A ball nut turns in the barrel of a leg drive, on two angular contact bearings. This part closes the barrel, holds the bearings down and carries the guard for the moving screw. Heights are from the barrel's rim.
- Barrel: 60 outside, bore 47 H7, four M3 threads in the rim at ±18.9, ±18.9 from the axis.
- Upper bearing: its outer ring's face, 41.5 to 47 in diameter, lies 25 below the rim. It must be clamped without play.
- The nut's flange, 40 across, turns inside; its screw heads reach up to the rim.
- The screw's tail, 17 across, passes out along the axis.
- Guard: a closed tube, 25 outside, with an M22 x 1 thread 10 deep.
- Thrust outward: up to 2.9 kN.
- Dry indoor use; 40 a year.

The lid has to press on a bearing 25 mm down the bore, so it gets a long skirt. That is 25.3 long: the lid then stands on the bearing with 0.3 left above the rim, and the screws' force goes into the outer rings instead of the barrel.

The skirt is 46.9 outside, free in the 47 bore, and 43.5 inside, clear of the 40 mm flange. At its chamfered tip 168 mm² are left, so 2.9 kN make 17 MPa, and 6061 is ample. Each M3 screw takes some 725 N.

The inside is bored 3.5 into the 7 mm flange, which gives the nut's screw heads 3.8 mm of air. On top stands a nipple of M22 x 1, 8 long, with a thread relief at its foot, so the guard seats on the flange. Its 18 mm bore lets the 17 mm tail through.

All faces are round, so it is turned from both ends; only the four 3.4 holes are drilled, in a jig.

The part in build123d (millimetres):

```python
"""Barrel lid. Its skirt clamps the thrust bearings; the guard screws onto its M22 x 1 nipple.
z = 0 is the flange's underside, 0.3 above the barrel's rim; BARREL_H and SEAT_Z count from the barrel's other end."""

from build123d import *

CASE_R = 30
BARREL_H = 64
SEAT_D = 47
SEAT_Z = 21
THRUST_W = 9
LID_GAP = 0.3  # the lid stands on the bearings, not on the barrel
LID_T, SKIRT_BORE, NIPPLE_D, NIPPLE_L, NIPPLE_BORE = 7, 43.5, 22, 8, 18  # skirt and nipple
LID_SCREWS = [(x * 18.9, y * 18.9) for x in (-1, 1) for y in (-1, 1)]


def turned(*profile):
    """A lathe profile of (diameter, z), to be revolved about z."""
    return Face(Wire.make_polygon([(d / 2, 0, z) for d, z in profile]))


def drilled(points, d, plane=Plane.XY):
    with Locations(plane), Locations(*points):
        Cylinder(d / 2, 1000, mode=Mode.SUBTRACT)


LID_Z = BARREL_H + LID_GAP
SKIRT_END = SEAT_Z + 2 * THRUST_W - LID_Z
LID_SKIRT = [(SEAT_D - 1.1, SKIRT_END), (SEAT_D - 0.1, SKIRT_END + 0.5), (SEAT_D - 0.1, 0), (2 * CASE_R, 0)]
LID_TOP = [(2 * CASE_R, LID_T - 0.5), (2 * CASE_R - 1, LID_T), (NIPPLE_D - 1.6, LID_T), (NIPPLE_D - 1.6, LID_T + 2), (NIPPLE_D, LID_T + 2),
           (NIPPLE_D, LID_T + NIPPLE_L - 0.7), (NIPPLE_D - 1.4, LID_T + NIPPLE_L)]
LID_IN = [(NIPPLE_BORE, LID_T + NIPPLE_L), (NIPPLE_BORE, LID_T / 2), (SKIRT_BORE, LID_T / 2), (SKIRT_BORE, SKIRT_END)]

with BuildPart() as lid:
    revolve(turned(*LID_SKIRT, *LID_TOP, *LID_IN), Axis.Z)
    drilled(LID_SCREWS, 3.4)

result = lid.part
```
